- A spring-loaded piston slides inside a robot's balancing cylinder. This part keeps the piston's rear end central, so that it doesn't scrape the cylinder.
- Datum: the inner face of the cylinder's lid. The lid has a blind 20 mm H7 bore, 22 mm deep, on the centre line.
- The hollow piston rod faces it. Its end moves between 16 and 232 mm from the datum.
- In that end sits a dry bush, 20 mm bore and 25 mm long; behind it the hole is 22 mm wide and ends 275 mm from the mouth.
- Side force at the bush: up to 400 N. Sideways give must stay under 2 mm.
- One per robot, 3,000 a year.

The two ends of travel fix the length. With the piston far out, the rod must reach through the bush, past 257 mm. With it close in, it must stay short of the hole's floor at 291 mm. I let it stand out 282 mm, which gives 25 mm beyond the bush and 9 mm before the floor.

The sliding length is 19.94 mm for a running fit. The last 22 mm is 20.05 mm and is pressed into the lid, so no screw can work loose inside a closed cylinder.

At full travel the force acts on a 244 mm lever: 98 N m, or 126 MPa, and 1.2 mm of bend. Alloy steel 42CrMo4 carries that easily. It is turned and then ground, since the bush runs dry on it.

CAD program (FreeCAD, mm):

```python
"""Guide rod. Its free end is at z = 0; the lid's inner face, the brief's datum, is at z = 282, and the pressed end runs on to 304."""

import FreeCAD as App
import Part
from FreeCAD import Vector

PRESS = 0.05  # interference of a press fit up to 35 across, on the diameter
PLAY = 0.06  # clearance of a pilot or running fit, off the shaft

# steps of (diameter, length) along z from 0
GUIDE_ROD = [(20 - PLAY, 282), (20 + PRESS, 22)]
chamfer = 1

(rod_d, rod_length), (press_d, press_length) = GUIDE_ROD
length = rod_length + press_length

rod = Part.makeCylinder(rod_d / 2, rod_length)
pressed_end = Part.makeCylinder(press_d / 2, press_length, Vector(0, 0, rod_length))
shaft = rod.fuse(pressed_end).removeSplitter()

rims = [e for e in shaft.Edges
        if abs(e.CenterOfMass.z) < 1e-4 or abs(e.CenterOfMass.z - length) < 1e-4]
result = shaft.makeChamfer(chamfer, rims)
Part.show(result)
```
